An air cylinder behind a gripper's post tilts the load. It hangs by its rear eye from a pair of these, one on each side of the post; 120 a year.

The post is 60 mm square tube with a 4 mm wall. With the post's axis as x = 0, the pin is 20 mm in diameter, at x = -135, and 63 below the post's top end. The eye is just under 60 wide and fits between the pair. The cylinder's body, 112 square, starts 27 below the pin, hangs nearly upright, and is wider than the pair.

Pushing down at 8 bar, the cylinder lifts the pin with 6.3 kN. The pin is ground and must pass both holes freely.

Each lug is a short bracket loaded upwards with 3.15 kN, 105 mm behind the post's rear face. It needs depth at the post and little at the pin.

I lay 8 mm S355 flat on the post's side, which sets the gap for the eye without spacers. The tube may be 0.6 mm narrow and the eye has only 0.4 to spare, so the pair is clamped on a 60 mm block while it is welded. The lug is 90 high there and overlaps the post by 45 mm, so the weld can run round a broad patch. Towards the pin it narrows to a 22 mm radius. The lower edge rises steeply behind the post, because the cylinder's body is wider than the pair and would hit a straight one. Where that slope ends, 60 mm of height is left: 3,150 × 65 / 4,750 = 43 MPa.

The pin presses with 20 MPa on its hole. The shape is laser-cut, and both holes are reamed in line after welding.

The model, in build123d:

```python
"""Clevis lug. Lap-welded to a side of the post; the tilt cylinder hangs between the two.
x is measured from the post's axis, and y is the height over the pin on which the gripper tilts, 853 below the post's top end."""

from build123d import *

TILT_PIN_D = 20
TILT_FOOT, CLEVIS_T, CLEVIS_R, CLEVIS_ENDS = (-135, 790), 8, 22, (745, 835)

(x, z), (low, high), r = TILT_FOOT, CLEVIS_ENDS, CLEVIS_R
with BuildPart() as lug:
    with BuildSketch():
        with BuildLine():
            Polyline((x, z + r), (-40, high), (15, high), (15, low), (-40, low), (-70, z - r), (x, z - r))
            ThreePointArc((x, z - r), (x - r, z), (x, z + r))
        make_face()
    extrude(amount=CLEVIS_T)
    with Locations(TILT_FOOT):
        Hole(TILT_PIN_D / 2)

result = lug.part
```
